Datum: x from the case's middle, y rearward from its front face, z up from its underside. Millimetres.

- Closes the underside of a 9 kg computer case and carries a power supply (about 1.3 kg) and a drive tray.
- Left wall: inner face at x = -84.79, joined for good; 3.2 locating pins at y = 40 and 368, z = 8.
- Front and rear walls (y = 0 and 408): flanges rest at z = 1.21, from x = -65 to 65, joined for good. Near both side edges, stay 2.3 clear of these walls' faces.
- Removable cover at the right: its lip fills z = 0 to 1.21 from x = 72.5 to its bend at 83.79. Paint and bending error need 0.39 more above it. M3 screws from below at x = 79.2, y = 85 and 323; they also earth the cover.
- Mounting brackets: M3 screws at x = -79.2, same y.
- Drive tray: M3 screws from below at x = ±42, y = 32 and 132, heads flush.
- Power supply: stands on two rests, welded on top of the panel at x = -2.5, y = 282 and 372.
- Hold-down bar of the cards: screwed to a lug, welded on top of the panel at x = 44 to 60, y = 228.
- Welding jig: 5 mm holes at x = ±60, y = 15.
- 200 a year; indoors, wiped with diluted alcohol.

The panel has to join three walls for good and still let the cover lie flush on the fourth side. I make it from 1.21 mm DC01, laser cut and folded, and powder coated after welding. The threads of all four nuts are masked from the powder: it would jam the screws, and the cover is earthed through two of them.

A 14 mm flange stands against the left wall, with two 3.2 mm holes for the welding pins. The right edge is joggled up by 1.61 mm: 1.21 for the cover's lip and 0.40 for paint and error. With a flat edge the lip would stand proud underneath. The joggle is a 15 degree ramp that ends at x = 72.2, just before the lip begins.

At both ends of the flange and the joggle the sheet stops 2.5 mm short, clear of the front and rear walls. Four 4.2 mm holes take clinch nuts for the cover and the brackets. The tray's four holes are countersunk from 5.6 to 4 mm, so no screw head stands out below.

The model, in CadQuery:

```python
"""Bottom panel."""

import math
import cadquery as cq

WIDTH = 172
DEPTH = 408
T, BEND_R = 1.21, 1.0  # 18 gauge sheet, inside radius
RO = T + BEND_R
CORNER = RO + 0.5
HALF = WIDTH / 2
LEFT = -HALF + T
RETURN_L = 14
PIN_HOLE, PIN_INSET = 3.2, 8  # two pins hold each piece in its place while it is welded; they stand so far from its bend
PANEL_PINS = (40, DEPTH - 40)
JOGGLE_X, JOGGLE_ANGLE = 66.2, 15  # a long ramp, for the brake
COVER_PLAY = 0.4  # above the cover's lip: 0.14 for paint and 0.25 for error in bending and welding
JOGGLE = T + COVER_PLAY
EDGE_HOLE_X, EDGE_HOLE_Y = 79.2, (85, DEPTH - 85)  # cover screws at the right, wall bracket nuts at the left
JIG_HOLES, JIG_HOLE_D = [(-60, 15), (60, 15)], 5
M3_CLINCH = 4.2
SINK_HOLE, SINK_D = 4, 5.6  # undercut countersunk M3
TRAY_FEET = [(x, y) for x in (-42, 42) for y in (32, 132)]


def bend(x, z):
    """Selects the long edge at a corner of the section."""
    return cq.selectors.NearestToPointSelector((x, DEPTH / 2, z))


def panel(screws):
    """A panel whose outer face is z = 0, with a flange for the left wall and a joggle for the cover."""
    run = JOGGLE / math.tan(math.radians(JOGGLE_ANGLE))
    shift = T * math.tan(math.radians(JOGGLE_ANGLE / 2))
    ramp_end = JOGGLE_X + run
    outer = [(LEFT, RETURN_L), (LEFT, 0), (JOGGLE_X, 0), (ramp_end, JOGGLE), (HALF - RO, JOGGLE)]
    inner = [
        (LEFT + T, RETURN_L),
        (LEFT + T, T),
        (JOGGLE_X - shift, T),
        (ramp_end - shift, JOGGLE + T),
        (HALF - RO, JOGGLE + T),
    ]
    sheet = (
        cq.Workplane("XZ")
        .polyline(outer + inner[::-1])
        .close()
        .extrude(-DEPTH)
        .edges(bend(*outer[1]) + bend(*outer[2]) + bend(*inner[3]))
        .fillet(RO)
        .edges(bend(*inner[1]) + bend(*inner[2]) + bend(*outer[3]))
        .fillet(BEND_R)
    )

    notch = RO + 0.3  # room for the front and rear walls
    for y in (0, DEPTH - notch):
        for x0, x1 in ((-HALF, LEFT + CORNER), (JOGGLE_X - 0.5, HALF)):
            sheet = sheet.cut(
                cq.Workplane("XY", origin=(x0, y, 0)).box(x1 - x0, notch, RETURN_L, centered=False)
            )

    pins = (
        cq.Workplane("YZ", origin=(LEFT, 0, 0))
        .pushPoints([(y, PIN_INSET) for y in PANEL_PINS])
        .circle(PIN_HOLE / 2)
        .extrude(T, both=True)
    )
    sheet = sheet.cut(pins)

    # drilled from the outer face; points on this plane are (y, x)
    underside = cq.Workplane("YX")
    return (
        sheet.copyWorkplane(underside)
        .pushPoints([(y, x) for x in (-EDGE_HOLE_X, EDGE_HOLE_X) for y in EDGE_HOLE_Y])
        .hole(M3_CLINCH)
        .copyWorkplane(underside)
        .pushPoints([(y, x) for x, y in JIG_HOLES])
        .hole(JIG_HOLE_D)
        .copyWorkplane(underside)
        .pushPoints([(y, x) for x, y in screws])
        .cskHole(SINK_HOLE, SINK_D, 90)
    )


result = panel(TRAY_FEET)
```
